Closes the rear of a servo motor, supports the floating bearing and houses the encoder. Datum: joint with the motor frame, z rearwards.

- Frame: bore 124.5 JS7; M6 threads on a 142 mm circle at 30, 150, 210 and 330°; 4 mm dowel at (20, -64).
- Bearing 25 x 52 x 15, z -17 to -2, free to slide but not to creep round. Behind it a wave spring, 3 mm fitted, pushes with 150 N. Radial load 134 N.
- A 20 mm shaft passes through.
- Encoder: stands on a thin flexible mount, 74 across and 75 over its feet, whose two M3 feet sit at z 13 on a 68 circle at ±90°. The rest of the mount moves. Hub and screw heads need 50 mm across down to z 9.
- Cover: joint at z 40, bore 83; M4 screws on the diagonals of a 91 circle.
- Feedback socket: faces +x at z 23; M2.5 screws on a 19.8 square, 20 mm opening.
- Winding: outside radius 39, stay above z -10.
- IP65; 1,500 a year.

Bearing seat, encoder ledge and cover lip must share one axis, so they belong in one piece: an A356 gravity die casting with 2° draft, turned from both sides and painted.

The plate is only 5 mm thick; a 124.48 mm spigot with an O-ring does the centring. The bearing hub reaches forward to z -18, inside the winding, which saves length. Its bore is 52.02 mm so that the ring can slide, and an O-ring in a groove there resists creep. A 6 mm floor with a 22 mm hole separates spring and encoder.

The neck is bored 76 mm for the mount. Its ledge at z 13 has two arcs cut 1.5 mm deep, so only the feet touch. Below it a 60 mm bore down to z 7 clears hub and screw heads.

The cover centres on an 82.9 mm lip, 6 high, with its own O-ring. Four bosses outside the lip take the M4 threads, so they need no seal. A flat pad at x 49 carries the socket.

The model, in build123d:

```python
"""Rear shield."""

import math
from build123d import *

DRAFT, CAST_R, BLEND_R = 2, 2, 1.5  # gravity die castings
SLOPE = math.tan(math.radians(DRAFT))
EDGE = 0.5  # lead-in chamfers
CLEARANCE = {2.5: 2.7, 3: 3.4, 4: 4.5, 5: 5.5, 6: 6.6}
TAP_DRILL = {2.5: 2.05, 3: 2.5, 4: 3.3, 5: 4.2, 6: 5, 8: 6.8, 10: 8.5}
DRILL_POINT = 140
FLANGE_T = 18
DIAGONALS = (45, 135, 225, 315)
CHANNEL_CIRCLE = 142
REAR_SCREW_ANGLES = (30, 150, 210, 330)
REAR_BEARING, REAR_BEARING_X = (25, 52, 15), 213
SLIDING = 0.02
RIB_T, RIB_H, RIBS = 5, 7, 6
SPIGOT_L, SPIGOT_WALL, SPIGOT_PLAY = 8, 6, 0.02
SHIELD_GROOVE = (2.7, 1.6)
DOWEL_HOLE = 4.1
DOWEL_AT = (20, -64)
HOUSING, HOUSING_L, ARM, WAIST_D = 138, 212, 92, 140
REAR_SEAT_D = 124.5
SHIELD_THREAD = (6, 18)  # thread, tapped depth
REAR_X = FLANGE_T + HOUSING_L
REAR_PLATE_T = 5
REAR_HUB_D, REAR_THROAT_D = 64, 22
REAR_SPRING = (44, REAR_BEARING[1], 0.5, 3, 4.5, 4)  # bore, outside, thickness, fitted and free height, waves: 150 N
CREEP_GROOVE = (2, 1.25)
NECK_L, NECK_BORE, FLOOR_Z, LEDGE_Z, LEDGE_BORE = 40, 76, 7, 13, 60
LEDGE_RELIEF = (32.6, 10, 1.5, 144)  # under the torque arm: radius, width, depth, angle spanned
LIP_D = 83
LIP_L = 6
LIP_PLAY = 0.1
COVER_GROOVE = (2, 1.2)
PAD_W, PAD_OUT, PAD_Z, PAD_BORE, PAD_THREAD = 28, 49, 23, 20, (2.5, 7, 7.8)
FEEDBACK_HOLES = 19.8
COVER_L = 42
COVER_D = 90
COVER_CIRCLE, COVER_BOSS_D, COVER_THREAD = 91, 9, (4, 10, 12)
ARM_FOOT_CIRCLE, ARM_FOOT_ANGLES, ARM_FOOT_THREAD = 68, (90, 270), (3, 7, 8.5)
ARM_BODY_ANGLES = (0, 180)


def polar(radius, angle):
    return radius * math.cos(math.radians(angle)), radius * math.sin(math.radians(angle))


def on_circle(diameter, angles):
    return [polar(diameter / 2, angle) for angle in angles]


def square(span):
    return [(u * span / 2, v * span / 2) for u, v in ((1, 1), (-1, 1), (-1, -1), (1, -1))]


def outline(points, plane=Plane.XZ):
    """A closed sketch through the points; a third number rounds that corner."""
    with BuildSketch(plane) as sketch:
        Polygon(*[point[:2] for point in points], align=None)
        for u, v, radius in (point for point in points if len(point) == 3):
            fillet(sketch.vertices().sort_by_distance((u, v, 0))[0], radius)
    return sketch.sketch


def tapped_hole(thread, tapped, drilled):
    """The room of a blind tapped hole, down from z = 0, with the drill's point."""
    core = TAP_DRILL[thread] / 2
    point = core / math.tan(math.radians(DRILL_POINT / 2))
    with BuildPart() as hole:
        revolve(outline([(0, 0), (thread / 2, 0), (thread / 2, -tapped), (core, -tapped), (core, -drilled), (0, -drilled - point)]), Axis.Z)
    return hole.part


def facing_front(z):
    """A face that looks toward the shaft end. Its y runs the other way."""
    return Plane((0, 0, z), x_dir=(1, 0, 0), z_dir=(0, 0, -1))


def spigot(diameter, root, way, length=SPIGOT_L, groove=SHIELD_GROOVE, play=SPIGOT_PLAY):
    """The outside of a spigot with its O-ring groove, from the root to the chamfered end."""
    radius, (width, depth) = (diameter - play) / 2, groove
    near, far = root + way * (length - width) / 2, root + way * (length + width) / 2
    bottom = diameter / 2 - depth
    return [(radius, root), (radius, near), (bottom, near), (bottom, far), (radius, far), (radius, root + way * (length - EDGE)), (radius - EDGE, root + way * length)]


def body_outline():
    """The cross that housing and rear shield share; its corners are open for the mounting bolts."""
    with BuildSketch() as sketch:
        Rectangle(HOUSING, ARM)
        Rectangle(ARM, HOUSING)
        with BuildSketch():
            Circle(WAIST_D / 2)
            Rectangle(HOUSING - 4, HOUSING - 4, mode=Mode.INTERSECT)
        fillet([v for v in sketch.vertices() if math.hypot(v.X, v.Y) < WAIST_D / 2 + 1], 5)
        fillet([v for v in sketch.vertices() if max(abs(v.X), abs(v.Y)) > HOUSING / 2 - 1], 1)
    return sketch.sketch


REAR_HUB_Z = REAR_BEARING_X - REAR_X - 1
SPRING_SEAT_Z = REAR_BEARING_X + REAR_BEARING[2] + REAR_SPRING[3] - REAR_X
CREEP_Z = REAR_BEARING_X + REAR_BEARING[2] / 2 - REAR_X
REAR_SPIGOT_BORE = REAR_SEAT_D - 2 * SPIGOT_WALL
COVER_MOUTH_D = COVER_D + 2 * COVER_L * SLOPE
COVER_MOUTH_BOSS_D = COVER_BOSS_D + 2 * COVER_L * SLOPE
NECK_ROOT_D, REAR_WEB_Z, REAR_LAND_D = COVER_MOUTH_D + 2 * NECK_L * SLOPE, REAR_PLATE_T + 1.5, 112
REAR_SPIGOT = spigot(REAR_SEAT_D, 0, -1)
LIP = spigot(LIP_D, NECK_L, 1, LIP_L, COVER_GROOVE, LIP_PLAY)
REAR_HOLLOW = [(REAR_SPIGOT_BORE / 2, -SPIGOT_L), (REAR_SPIGOT_BORE / 2 - SPIGOT_L * SLOPE, 0, 3), (REAR_HUB_D / 2 - REAR_HUB_Z * SLOPE, 0, 3), (REAR_HUB_D / 2, REAR_HUB_Z)]
REAR_BORE_R = (REAR_BEARING[1] + SLIDING) / 2
REAR_BEARING_BORE = [(REAR_BORE_R + EDGE, REAR_HUB_Z), (REAR_BORE_R, REAR_HUB_Z + EDGE), (REAR_BORE_R, SPRING_SEAT_Z), (REAR_THROAT_D / 2, SPRING_SEAT_Z)]
ENCODER_ROOM = [(REAR_THROAT_D / 2, FLOOR_Z), (LEDGE_BORE / 2, FLOOR_Z), (LEDGE_BORE / 2, LEDGE_Z), (NECK_BORE / 2, LEDGE_Z),
                (NECK_BORE / 2, NECK_L + LIP_L - EDGE), (NECK_BORE / 2 + EDGE, NECK_L + LIP_L)]
NECK = [(COVER_MOUTH_D / 2, NECK_L), (NECK_ROOT_D / 2 - REAR_WEB_Z * SLOPE, REAR_WEB_Z, 3), (REAR_LAND_D / 2, REAR_WEB_Z)]
REAR_SECTION = [*REAR_SPIGOT, *REAR_HOLLOW, *REAR_BEARING_BORE, *ENCODER_ROOM, *LIP[::-1], *NECK, (REAR_LAND_D / 2, REAR_PLATE_T), (REAR_SPIGOT[0][0], REAR_PLATE_T)]
PAD_STEP_Z = PAD_Z - PAD_W / 2


def rear_shield_body(section, stock=0):
    """The plate round a turned section, with its ribs, four screw bosses and the socket's pad; stock lies on its flat faces."""
    with BuildPart() as body:
        extrude(Pos(0, 0, -stock) * body_outline(), REAR_PLATE_T + 2 * stock, taper=DRAFT)
        Cylinder(REAR_SEAT_D / 2 - 3, NECK_L, mode=Mode.SUBTRACT)
        revolve(outline(section), Axis.Z)
        with BuildSketch(facing_front(1)):  # ribs
            with PolarLocations((REAR_HUB_D + REAR_SPIGOT_BORE) / 4, RIBS):
                Rectangle((REAR_SPIGOT_BORE - REAR_HUB_D) / 2 + 3, RIB_T)
        extrude(amount=RIB_H, taper=DRAFT)
        fillet(body.edges(Select.NEW), CAST_R)
        height = NECK_L + stock - REAR_PLATE_T
        with BuildPart(mode=Mode.PRIVATE) as bosses:
            with Locations((0, 0, REAR_PLATE_T)), Locations(*on_circle(COVER_CIRCLE, DIAGONALS)):
                root = COVER_MOUTH_BOSS_D / 2 + (NECK_L - REAR_PLATE_T) * SLOPE
                Cone(root, root - height * SLOPE, height, align=(Align.CENTER, Align.CENTER, Align.MIN))
            with BuildSketch(Plane.XY.offset(REAR_PLATE_T)):
                Rectangle(PAD_OUT + 2.5, PAD_W + 3, align=(Align.MIN, Align.CENTER))
            extrude(amount=height, taper=DRAFT)
            Cylinder(LIP_D / 2 + 1, 4 * NECK_L, mode=Mode.SUBTRACT)
        add(bosses.part)
        fillet(body.edges(Select.NEW).filter_by_position(Axis.Z, 0, NECK_L - 1), BLEND_R)
    return body.part


pad = Plane((PAD_OUT, 0, PAD_Z), x_dir=(0, 1, 0), z_dir=(1, 0, 0))
with BuildPart() as shield:
    add(rear_shield_body(REAR_SECTION))
    with Locations(*on_circle(CHANNEL_CIRCLE, REAR_SCREW_ANGLES)):
        Hole(CLEARANCE[SHIELD_THREAD[0]] / 2)
    with Locations(DOWEL_AT):
        Hole(DOWEL_HOLE / 2)
    with Locations((0, 0, CREEP_Z)):
        Cylinder(REAR_BEARING[1] / 2 + CREEP_GROOVE[1], CREEP_GROOVE[0], mode=Mode.SUBTRACT)
    radius, width, depth, span = LEDGE_RELIEF
    with BuildSketch(Plane.XY.offset(LEDGE_Z)):
        for angle in ARM_BODY_ANGLES:
            SlotArc(Edge.make_circle(radius, start_angle=angle - span / 2, end_angle=angle + span / 2), width)
    extrude(amount=-depth, mode=Mode.SUBTRACT)
    for z, circle, angles, thread in ((NECK_L, COVER_CIRCLE, DIAGONALS, COVER_THREAD), (LEDGE_Z, ARM_FOOT_CIRCLE, ARM_FOOT_ANGLES, ARM_FOOT_THREAD)):
        with Locations((0, 0, z)), Locations(*on_circle(circle, angles)):
            add(tapped_hole(*thread), mode=Mode.SUBTRACT)
    with Locations((PAD_OUT, 0, PAD_STEP_Z)):
        Box(PAD_W, 2 * PAD_W, NECK_L, align=(Align.MIN, Align.CENTER, Align.MIN), mode=Mode.SUBTRACT)
    with Locations(pad):
        Hole(PAD_BORE / 2, PAD_OUT - NECK_BORE / 2 + 3)
        with Locations(*square(FEEDBACK_HOLES)):
            add(tapped_hole(*PAD_THREAD), mode=Mode.SUBTRACT)

result = shield.part
```
